This is the lower shell of a toy robot's head, 60,000 a year, with 36 mm foam discs 5 mm thick leaving through its mouth; positions are sideways and backward from the neck's axis, heights from the seam with the upper shell. Four 2.6 mm screws rise into that shell's bosses, 10 mm up, at (±62, 2) and (±59, 33); a jaw that carries the head is screwed on 26 mm down at (±47.5, 20) and (14, −40); and a launcher deck, its underside 8.6 mm down and its top 6.8 mm down, is screwed on at (±48, 6) and (31.5, −36.5). From the deck a motor of 15 × 20 mm at (−32, −21) and a gearbox from −36.3 to 10.9 sideways and 16.5 to 46.9 back hang down into the jaw, two eye lenses straddle the seam, and a child may push the head's side with 20 N.

The seam runs through both eyes and along the top of the mouth. All three are then notches in the shell's edge, and the tool forms them without slides. The mouth is 46.6 mm wide and reaches from the deck's top to the seam, 6.8 mm for a 5 mm disc.

I mould it in ABS, 1.8 mm thick, and spray it silver. The floor stays as a ledge for the jaw's screws. Its large opening lets motor and gearbox hang through, which keeps the head low. Posts on the floor carry the deck.

The jaw is open at the top, and its rear corners, (±36, 62.5) before their 10 mm rounding, reach beyond the cheek's own curve. An edge on that curve would miss the jaw's 1.8 mm rim and leave a slot into the head at each corner, up to 3.4 mm wide and some 24 mm long. So from 21 mm back the lower edge comes out over the rim, by up to 5.2 mm, flush with the jaw's outside. The wall rises from it nearly upright, with 1.5° of draft, until it meets the cheek, at most 9 mm higher.

The screws to the upper shell go in from below, where they hardly show. Their wells stand above the seam and take the ends of the upper shell's bosses, so they also line the halves up. With the head against its stop, a push of 20 N at 79 mm is 1.6 N m; at about 48 mm from the axis the jaw's three screws take some 11 N each from that, and 7 N from the push itself. Thin walls behind the eyes reflect the lamps' light, and the chin is moulded on.

CAD program (build123d, mm):

```python
"""Head bottom. z counts from the ground under the robot, so the seam lies at z = 322. The face looks toward -Y, and +X is the robot's own left."""

import math
from build123d import *

WALL = 1.8
RIB = 1.2
DRAFT = 1.5  # outer walls, degrees
CORE_DRAFT = 0.6  # ribs, bosses and bores
SEAM = 0.1  # between pieces that lie on each other
FAR = 90  # runs right through a half shell
PILOT_D, CLEAR_D = 2.05, 2.9
BOSS_D, WELL_D, WELL_OUT = 5.2, 5.6, 8.4
SCREW_SEAT = 1.8  # under the head
REGISTER = 0.8  # a boss enters the end of its well
HEAD_SEAM = 322
CHEEK_Z = 309
JAW_TOP = 296
SKULL = ((HEAD_SEAM, -55, 68, 79.3, 0.74), (334, -52.5, 64, 77, 0.73), (345, -45, 55, 71.5, 0.72), (354.5, -32.5, 42, 63, 0.7), (360, -18, 29, 51.5, 0.7))
CHEEK = ((JAW_TOP, -48.5, 63, 56.5, 0.7), (CHEEK_Z, -54, 67, 78.4, 0.74), SKULL[0])
JAW_REAR = [(55.6, 10), (55.6, 36, 10), (36, 62.5, 10)]  # the outside of the jaw's rim; it begins within the cheek
SNOUT_W = 31.5
SNOUT_Y = -63
MOUTH_W, MOUTH_Z = 46.6, 315.2
CHIN = [(-40, 312), (-62.3, 312), (-61.5, 298, 22), (-54, 286.5, 2), (-40, 286.5)]  # side view
CHIN_W = 18  # moulded in one with the cheeks
EYE_TURN = 33
EYE_X = 22.5
EYE = [(-21.2, 315.5, 1.5), (22.6, 316.3, 5.5), (23, 322), (22.6, 347.5, 11), (7, 351.8, 20), (-10, 350.2, 14), (-20.7, 337, 18), (-21.5, 322)]
EYE_SILL = 55
HEAD_SCREWS, HEAD_JOINT = [(62, 2, 18), (59, 33, 12)], 332  # x, y, pilot depth
JAW_SCREWS = [(47.5, 20), (-47.5, 20), (14, -40)]
DECK_Z = MOUTH_Z
DECK_SCREWS = [(48, 6), (-48, 6), (31.5, -36.5)]
Z = Vector(0, 0, 1)
SIDE = Plane.YZ
CUT, KEEP = Mode.SUBTRACT, Mode.INTERSECT


def tan(degrees):
    return math.tan(math.radians(degrees))


def polar(r, degrees):
    return r * math.cos(math.radians(degrees)), r * math.sin(math.radians(degrees))


def both(half):
    """The corners of a symmetric outline from those of its +x half, listed upward."""
    return [*half, *((-c[0], *c[1:]) for c in reversed(half) if c[0])]


def oblong(x0, x1, y0, y1, r=0):
    return [(x0, y0, r), (x1, y0, r), (x1, y1, r), (x0, y1, r)]


def outline(corners, inset=0.0):
    """A face with rounded corners, set in all round by inset."""
    points = [Vector(*c[:2]) for c in corners]
    hand = math.copysign(1, sum(a.cross(b).Z for a, b in zip(points, points[1:] + points[:1])))
    turns = []
    for k, (corner, here) in enumerate(zip(corners, points)):
        come, go = (here - points[k - 1]).normalized(), (points[(k + 1) % len(points)] - here).normalized()
        here += Z.cross(come + go) * (hand * inset / (1 + come.dot(go)))
        bend = math.atan2(come.cross(go).Z, come.dot(go))
        r = max(corner[2] - inset * hand * math.copysign(1, bend), 0.3) if corner[2:] and corner[2] else 0
        reach, sag = r * math.tan(abs(bend) / 2), r / math.cos(bend / 2) - r
        turns.append((here - come * reach, here + (go - come).normalized() * sag, here + go * reach) if r else (here,))
    edges = []
    for turn, following in zip(turns, turns[1:] + turns[:1]):
        edges += [Edge.make_three_point_arc(*turn)] if turn[1:] else []
        edges.append(Edge.make_line(turn[-1], following[0]))
    return Face(Wire(edges))


def stack(levels, plane=Plane.XY):
    """A ruled loft through (level, corners, inset)."""
    with BuildPart() as p:
        loft([plane.offset(level) * outline(corners, inset) for level, corners, inset in levels], ruled=True)
    return p.solid()


def slab(corners, start, end, plane=Plane.XY, draft=CORE_DRAFT, inset=0.0):
    """An outline extruded from one level to another; it narrows by the draft."""
    if draft:
        return stack([(start, corners, inset), (end, corners, inset + abs(end - start) * tan(draft))], plane)
    with BuildPart() as p:
        extrude(plane.offset(start) * outline(corners, inset), end - start, dir=plane.z_dir)
    return p.solid()


def rod(at, way, d, length, draft=CORE_DRAFT):
    """A round post or bore of diameter d at its start; it narrows by the draft."""
    plane = Plane(origin=at, z_dir=way)
    return Solid.make_cone(d / 2, d / 2 - length * tan(draft), length, plane) if draft else Solid.make_cylinder(d / 2, length, plane)


def section(z, y0, y1, width, full, lean, whole, kink):
    """One section of a skin, on the +x side or whole. Fullness 0.55 is an ellipse and 0.9 nearly square."""
    mid, edge = (y0 + y1) / 2, full * width * tan(kink)
    front = [(0, y0), (full * width, y0 + edge), (width, mid + full * (y0 - mid)), (width, mid)]
    back = [(width, mid), (width, mid + full * (y1 - mid)), (full * width, y1 - edge), (0, y1)]
    curves = [front, back] + [[(-x, y) for x, y in reversed(c)] for c in (back, front)] * whole
    edges = [Edge.make_bezier(*((x, y, z + lean * abs(x)) for x, y in c)) for c in curves]
    return Wire(edges if whole else [*edges, Edge.make_line((0, y1, z), (0, y0, z))])


def well(at, way, draft=CORE_DRAFT):
    """The tube round a screw that is driven along way into a boss whose top is at."""
    return rod(Vector(at) + way * REGISTER, -way, WELL_OUT, FAR, -draft)


def well_holes(at, way, draft=CORE_DRAFT):
    at = Vector(at)
    return [rod(at - way * SCREW_SEAT, -way, WELL_D, FAR, -draft), rod(at - way * 3, way, CLEAR_D, 4, 0), rod(at, way, BOSS_D + 0.2, 2, 0)]


def boss(at, way, length=FAR):
    return rod(at, way, BOSS_D, length, -CORE_DRAFT)


def pilot(at, way, depth):
    return rod(at, way, PILOT_D, depth, 0.55)


EYES = {s: Plane(origin=(*polar(s * EYE_X, s * EYE_TURN), 0), x_dir=(*polar(1, s * EYE_TURN), 0), z_dir=(*polar(1, s * EYE_TURN - 90), 0)) for s in (1, -1)}


def eye_prism(side, inset, start=35, draft=0):
    return slab([(side * u, z, *r) for u, z, *r in EYE], start, FAR, EYES[side], draft, inset)


def cheek_skin(wall=0.0):
    plan = lambda y, w: both([(w - 0.5, y, 1.5), (w + 2.5, -45), (w + 2.5, -30)])
    shifts = ((wall, wall * 0.7, wall * 0.3), (wall / 2, wall, wall), (0, wall, wall))  # up, front and back, sides
    rows = [(z + up, y0 + ends, y1 - ends, w - sides, full, 0) for (z, y0, y1, w, full), (up, ends, sides) in zip(CHEEK, shifts)]
    with BuildPart() as p:
        loft([Face(section(*row, True, 0)) for row in rows], ruled=True)
        add(slab(both(JAW_REAR), JAW_TOP + wall, CHEEK_Z, draft=-DRAFT, inset=wall))  # covers the open jaw's rear corners
        add(stack([(HEAD_SEAM, plan(SNOUT_Y, SNOUT_W), wall), (308 + wall / 2, plan(SNOUT_Y, SNOUT_W), wall + 0.5),
                   (304 + wall / 2, plan(-55.5, SNOUT_W - 1), wall),
                   (302 + wall / 2, plan(-53.5, SNOUT_W - 1), wall), (JAW_TOP + 0.5 + wall, plan(-52, SNOUT_W - 1.6), wall)]))
        with BuildPart():
            add(slab(CHIN, -CHIN_W - 1, CHIN_W + 1, SIDE, 0, wall))
            add(slab(oblong(-CHIN_W, CHIN_W, -70, -49.4), 313, 280, draft=DRAFT, inset=wall), mode=KEEP)
    return p.solid()


def head_joints():
    return [(Vector(s * x, y, HEAD_JOINT), depth) for x, y, depth in HEAD_SCREWS for s in (1, -1)]


def reflector(side, depth, half, start, end):
    """A wall behind a lens."""
    return Rot(0, 0, side * EYE_TURN) * slab(oblong(side * EYE_X - half, side * EYE_X + half, -depth, RIB - depth), start, end, draft=-0.5)


def face_openings():
    """The eyes and the mouth."""
    return [*(eye_prism(s, -SEAM, EYE_SILL + 0.6) for s in (1, -1)), slab(oblong(-MOUTH_W / 2, MOUTH_W / 2, -70, -58), MOUTH_Z, HEAD_SEAM + 1, draft=-DRAFT)]


floor, deck = JAW_TOP + WALL, DECK_Z - WALL
opening = [(-42, -31, 6), (-20, -36, 3), (8, -33, 4), (40, -20, 6), (40, 54, 10), (-42, 54, 6)]
with BuildPart() as p:
    add(cheek_skin())
    with BuildPart(mode=CUT):
        add(cheek_skin(WALL))
        add([well(at, Z) for at, _ in head_joints()] + [boss((*at, deck), -Z) for at in DECK_SCREWS]
            + [reflector(s, EYE_SILL, 20, HEAD_SEAM - 0.3, JAW_TOP) for s in (1, -1)], mode=CUT)
    add([rod(at + Z * REGISTER, -Z, WELL_OUT, HEAD_JOINT - HEAD_SEAM + REGISTER, -CORE_DRAFT) for at, _ in head_joints()])
    add([h for at, _ in head_joints() for h in well_holes(at, Z)] + [pilot((*at, deck), -Z, 14) for at in DECK_SCREWS], mode=CUT)
    add(face_openings(), mode=CUT)
    add([slab(opening, JAW_TOP - 1, floor + 1, draft=-DRAFT), *(rod((*at, JAW_TOP), Z, CLEAR_D, 3, 0) for at in JAW_SCREWS)], mode=CUT)

result = p.part
```
